Eight magnets go round the rotor of a servo motor, and this sheet is what the core beneath them is stacked from. The core is 74 mm long and passes 45.1 N m at up to 3000 rpm.

Its shaft is 48.06 mm in diameter and has one lengthwise slot, 6 mm wide, with a floor 21.7 mm from the axis. The core is to be shrunk on, and the slot is there to keep the sheets in line. Each magnet is 28 mm wide with parallel sides, and its hollow underside has a radius of 41 mm. The magnets are glued on at 45° steps and need to be spaced by the core itself, without a jig. End rings of 73 mm diameter close both ends.

We make 5,000 rotors a year; the core runs at about 100 °C.

I use M400-50A sheet, 0.5 mm thick, so 148 sheets fill the 74 mm. A progressive die pierces and blanks them and stacks them into a bonded pack, which is shrunk onto the shaft as one piece.

The bore is 48 mm, 0.06 less than the shaft, and this grip carries the torque. A tab 5.8 mm wide and 2 mm high enters the shaft's slot with 0.2 mm of play sideways and 0.3 at the floor. It lines the sheets up but doesn't carry load.

The outside is 82 mm, to match the magnets' undersides. Between two magnets about 3.6 mm stays free at the core. Eight nibs, 3.3 mm wide and 1 mm high, stand there and space the magnets to within about 0.2 mm a side. They are low, so they bridge little of the field from magnet to magnet.

Eight 4 mm holes lie on a 64 mm circle, within the area that the end rings cover.

The model, in build123d:

```python
"""Rotor lamination."""

from functools import cache
from build123d import *

SHEET = 0.5
POLES = 8
CORE_D = 82
CORE_BORE = 48
NIB_W, NIB_H, VENT_D, VENT_PCD, TAB_W, TAB_H = 3.3, 1, 4, 64, 6, 2


@cache
def make_rotor_lamination():
    """Nibs space the magnets, and the tab keeps the stack in line"""
    with BuildPart() as part:
        with BuildSketch() as sketch:
            Circle(CORE_D / 2)
            with PolarLocations(CORE_D / 2, POLES, 180 / POLES):
                RectangleRounded(2 * NIB_H, NIB_W, 0.3)
            Circle(CORE_BORE / 2, mode=Mode.SUBTRACT)
            with Locations((CORE_BORE / 2, 0)):
                RectangleRounded(2 * TAB_H, TAB_W - 0.2, 0.5)
            with PolarLocations(VENT_PCD / 2, POLES):
                Circle(VENT_D / 2, mode=Mode.SUBTRACT)
        extrude(amount=SHEET)
    return part.part


result = make_rotor_lamination()
```
